A separate keyboard needs a wall round its front and both sides. Separate panels close its top, back and floor. Measure from the front lower edge: y back, z up from the underside of the floor.

- The key plate, 383 wide and 143 deep, starts at y = 7, z = 39 and rises at 11.5 degrees. The top panel leaves a rim round it.
- The keyboard slides under a display 419 mm wide. The display's underside runs from y = 163, z = 71.3 down to y = 228, z = 59.4, and its wall from there to y = 238, z = 0. The keyboard must not touch either.
- A hand leans on the keys with 100 N, which passes through this wall to the floor and feet.
- Palms and sleeves rub on the front corners all day.
- 3,000 a year.

The front corners are what the operator touches, so they should be bends and not welds. One aluminium sheet of 1.9 mm gives a front strip 37 mm high and two sides, folded on a 5 mm inside radius, which leaves 6.9 mm outside. It is 5052-H32, laser cut, and painted after the other panels are welded in.

The sides carry the profile. They follow the key plane up to a ridge at y = 157, z = 69.5, just in front of the display's edge. From there they fall to y = 226, z = 57.4 and then to y = 236 at the floor, which keeps 2 mm from the display.

The wall is 415 mm wide at the key plane, inside the display's 419, and its sides draw in 3 degrees below that. Spread along both sides, 100 N is a negligible stress in this sheet.

CAD program (FreeCAD, mm):

```python
"""Housing wall. The origin is on the desk, below the display's front edge; the brief's front lower edge is at y = -162, z = 13."""

import FreeCAD as App
import Part
from FreeCAD import Vector
from math import degrees, radians, tan

foot_h = 13
chin_z = 84
tilt = 10
lean = 3
alu_t = 1.9
notch_foot_y = 76
notch_top_y = 66
keys_y, keys_z, slope = -155, 52, 11.5
housing_w, rim_front, ridge_v, toe_y, housing_gap, corner_r = 415, 16.5, 153, -162, 2, 5
KEYS = App.Placement(Vector(0, keys_y, keys_z), App.Rotation(Vector(1, 0, 0), slope))


def chin(y):
    return chin_z - y * tan(radians(tilt))


def housing_corners():
    """The keyboard's right side: toe, brow, ridge, eave and heel."""
    side = [
        Vector(0, toe_y, foot_h),
        *[KEYS.multVec(Vector(0, v, 0)) for v in (-rim_front, ridge_v)],
        Vector(0, notch_top_y - housing_gap, chin(notch_top_y) - housing_gap),
        Vector(0, notch_foot_y - housing_gap, foot_h),
    ]
    return [Vector(housing_w / 2 + KEYS.inverse().multVec(p).z * tan(radians(lean)), p.y, p.z) for p in side]


def mirrored(p):
    return Vector(-p.x, p.y, p.z)


def trim(corner, neighbour, inward, distance):
    """The point on the edge from corner to neighbour that lies this distance inward of the bend's edge."""
    edge = neighbour - corner
    return corner + edge * (distance / edge.dot(inward))


def flat(normal, *corners):
    """Sheet metal, alu_t thick behind the face with these corners."""
    return Part.Face(Part.makePolygon([*corners, corners[0]])).extrude(normal * -alu_t)


toe, brow, ridge, eave, heel = housing_corners()

# outward normals of the front and the right side, and the bend between them
along = (toe - brow).normalize()
front_normal = (toe - mirrored(toe)).cross(brow - toe).normalize()
side_normal = along.cross(heel - toe).normalize()
angle = front_normal.getAngle(side_normal)
outer_r = corner_r + alu_t
setback = outer_r * tan(angle / 2)

# the flats stop where the bend begins
front_inward = along.cross(front_normal)
front_toe = trim(toe, mirrored(toe), front_inward, setback)
front_brow = trim(brow, mirrored(brow), front_inward, setback)
side_inward = side_normal.cross(along)
side_toe = trim(toe, heel, side_inward, setback)
side_brow = trim(brow, ridge, side_inward, setback)

front = flat(front_normal, mirrored(front_toe), front_toe, front_brow, mirrored(front_brow))
side = flat(side_normal, side_brow, side_toe, heel, eave, ridge)

# the bend runs as far as both flats do
bend_top = side_brow + along * max(0, (front_brow - side_brow).dot(along))
bend_length = min((side_toe - bend_top).dot(along), (front_toe - bend_top).dot(along))
bend = (
    Part.makeLine(bend_top, bend_top + along * bend_length)
    .extrude(side_normal * -alu_t)
    .revolve(bend_top - side_normal * outer_r, along, degrees(angle))
)

flange = side.fuse(bend)
result = front.multiFuse([flange, flange.mirror(Vector(0, 0, 0), Vector(1, 0, 0))]).removeSplitter()
Part.show(result)
```
